This is the right-hand flank of a floor robot's floating bumper, from the front corner back over the wheel. 2,000 a year.

Measure out from the robot's midplane, forward from the wheel axle, and up from the floor. The front piece of the bumper meets yours at a 45 degree seam through 200 out, 187 forward. A fixed cover starts 9 forward; be flush with it, 226.9 out. The carrier's underside is at 108 up, with M4 threads at 205 out, 135 forward and 208 out, 77 forward. A fixed apron, its top at 204.5 up, ends 21 to 24 inside the bumper's outline; the bumper's upper edge must pass over it.

The tyre is 130 in diameter, from 192 to 224 out, and drops by 8.3. The bumper moves 8 back and 2 sideways. In a side knock a steel stop, 216 out, 110 forward and from 20 to 97 up, takes the blow; your part must bend to it unharmed. Floor clearance is 15. All in mm.

The flank is a curved visible skin with fixing points inside, so it is moulded: ABS, 3 mm thick, drawn to the side. At the seam the skin leans in by half a degree, to meet the front piece. With that lean all the way back, its rear end would stand 1.4 to 2 mm inside the cover's face above the arch. So the skin turns upright between the seam and that end, where its edge at 203 mm up comes out by 2 mm and the flank is flush with the cover.

It ends 18 mm ahead of the axle, 9 mm from the cover, which leaves 1 mm after the full 8 mm of travel. The tyre reaches into the wall's thickness, so the wall has an arch of 140 mm. I centre it 4 mm ahead of the axle, which leaves nearly 2 mm to the tyre with the bumper pushed in. A second cut, 8.3 mm lower, clears the dropped wheel.

Two inner ledges lie under the carrier. Their slots are open toward the midplane, so the flank slides on from outside and the M4 screws clamp it. The top leans inward as a lip, to 20 mm inside the outline and about 5 mm higher than the apron. At rest it ends 1 to 4 mm short of the apron, and it can slide over it in a knock.

The stop stands about 4 mm inside the wall. Even if the wall bends by all of that, over some 78 mm below the ledges, the strain is 0.3 %, which ABS takes. The low edge is at 15 mm, and steps up to 27 mm toward the front.

CAD program (CadQuery, mm):

```python
"""Right bumper. x = 0 is the robot's midplane, and this part lies on the -x side. The front is -y, the wheel axle is at y = -15, and z is up from the floor."""

import math
import cadquery as cq

FAR = 400  # reach of a trimming cut
WALL = 3
SEAM = 0.6
BUMPER_LOW = 15
BUMPER_EDGE = 203
CREASE = 213
BASE_PLAN = (227.5, 40, -238, 241, 800, 3200, 620, 58, 55)
EDGE_PLAN = (227.15, 9.5, -236, 239, 798, 1863, 618, 56, 53)  # at the upper edge: 2 inside BASE_PLAN at the seam, and on it at the rear end
BUMPER_SEAM, BUMPER_END, BUMPER_LIP, BUMPER_STEP = (200, -202), -33, 20, 12
BUMPER_TRAVEL = 8
WHEEL_D = 130
WHEEL_Y = -15
ARCH_D = 140
AXLE_Z = WHEEL_D / 2
SHAFT_AT = (-110, 47)
WHEEL_DROP = 5
CARRIER_Z = 108
FLANK_LEDGES = [(205, -150), (208, -92)]


def sin(degrees):
    return math.sin(math.radians(degrees))


def tan(degrees):
    return math.tan(math.radians(degrees))


def plan(sizes, inset=0):
    """A plan of eight tangent arcs: front, flanks, rear and four corners."""
    half, widest, front, rear, r_front, r_flank, r_rear, corner_front, corner_rear = sizes
    flank, ends = cq.Vector(half - r_flank, widest), []
    for centre, radius, corner, way in (
        (cq.Vector(0, front + r_front), r_front, corner_front, 1),
        (cq.Vector(0, rear - r_rear), r_rear, corner_rear, -1),
    ):
        span, unit = (flank - centre).Length, (flank - centre).normalized()
        along = ((radius - corner) ** 2 - (r_flank - corner) ** 2 + span ** 2) / (2 * span)
        across = way * math.sqrt((radius - corner) ** 2 - along ** 2)
        hub = centre + unit * along + cq.Vector(-unit.y, unit.x) * across
        a, b = (hub - centre).normalized(), (hub - flank).normalized()
        ends.append([hub + n * (corner - inset) for n in (a, (a + b).normalized(), b)][::way])
    waist = flank + ((ends[0][2] + ends[1][0]) * 0.5 - flank).normalized() * (r_flank - inset)
    left = [*ends[0], waist, *ends[1]]
    right = [cq.Vector(-p.x, p.y) for p in reversed(left)]
    points = [*left, cq.Vector(0, rear - inset), *right, cq.Vector(0, front + inset), left[0]]
    return cq.Wire.assembleEdges([cq.Edge.makeThreePointArc(*points[k:k + 3]) for k in range(0, 16, 2)])


def lofted(sections):
    """A solid through sections (outline, level)."""
    wires = [wire.translate(cq.Vector(0, 0, z)) for wire, z in sections]
    return cq.Workplane(obj=cq.Solid.makeLoft(wires, True))


def bumper_skin(inset=0):
    """Leans in by half a degree at the seam and stands upright at the rear end, with a broad chamfer on top."""
    return lofted([
        (plan(BASE_PLAN, inset), -20),
        (plan(EDGE_PLAN, inset), BUMPER_EDGE - 0.6 * inset),
        (plan(BASE_PLAN, BUMPER_LIP - 0.2), CREASE - 1.15 * inset),  # level from there inward, where the lip is cut
    ])


def within_lip():
    return lofted([(plan(BASE_PLAN, BUMPER_LIP), z) for z in (BUMPER_EDGE - 10, FAR)])


def behind_seam():
    """The flank between the upright seam and the rear end."""
    x, y = BUMPER_SEAM
    y += SEAM * math.sqrt(2)
    return (
        cq.Workplane("XY", origin=(0, 0, BUMPER_LOW))
        .polyline([(x - 60, y + 60), (x + 80, y - 80), (x + 80, BUMPER_END), (x - 60, BUMPER_END)])
        .close()
        .extrude(FAR)
    )


def front_step():
    """The cut under the bumper's front, which widens outward by 1 degree."""
    top = BUMPER_LOW + BUMPER_STEP
    lean = 12 / top
    grow = 60 * tan(1)
    shift = grow * math.hypot(1, lean)
    return (
        cq.Workplane("YZ", origin=(180, 0, 0))
        .polyline([(-FAR, 0), (-140, 0), (-152, top), (-FAR, top)])
        .close()
        .workplane(offset=60)
        .polyline([(-FAR, 0), (-140 + shift, 0), (-152 + shift - lean * grow, top + grow), (-FAR, top + grow)])
        .close()
        .loft(ruled=True)
    )


def ledge(screw, low, skin):
    """A ledge inside a cover, with an open slot for an M4 screw."""
    plate = (
        cq.Workplane("XY", origin=(0, 0, low - 1))
        .polyline([(-7, -9), (40, -11), (40, 11), (-7, 9), (-7, 2.5), (2.3, 2.2), (2.3, -2.2), (-7, -2.5)])
        .close()
        .extrude(WALL + 2)
        .edges(cq.selectors.BoxSelector((2, -3, low), (3, 3, low + WALL)))
        .fillet(2)
    )
    thin = WALL - 2 * 0.16
    taper = (
        cq.Workplane("YZ", origin=(-8, 0, low + WALL / 2))
        .rect(40, thin)
        .workplane(offset=49)
        .rect(40, thin + 2 * 49 * tan(0.55))
        .loft(ruled=True)
    )
    return plate.intersect(taper).translate((*screw, 0)).intersect(skin)


def make_left_bumper():
    bumper = bumper_skin().cut(bumper_skin(WALL)).cut(within_lip()).intersect(behind_seam())
    for drop in (0, (WHEEL_Y - SHAFT_AT[0]) * sin(WHEEL_DROP)):
        arch = cq.Solid.makeCone(
            ARCH_D / 2,
            ARCH_D / 2 + 40 * tan(2),
            40,
            cq.Vector(200, WHEEL_Y - BUMPER_TRAVEL / 2, AXLE_Z - drop),
            cq.Vector(1, 0, 0),
        )
        bumper = bumper.cut(cq.Workplane(obj=arch))
    bumper = bumper.cut(front_step())
    for p in FLANK_LEDGES:
        bumper = bumper.union(ledge(p, CARRIER_Z - WALL, bumper_skin(1)))
    return bumper


result = make_left_bumper().mirror("YZ")
```
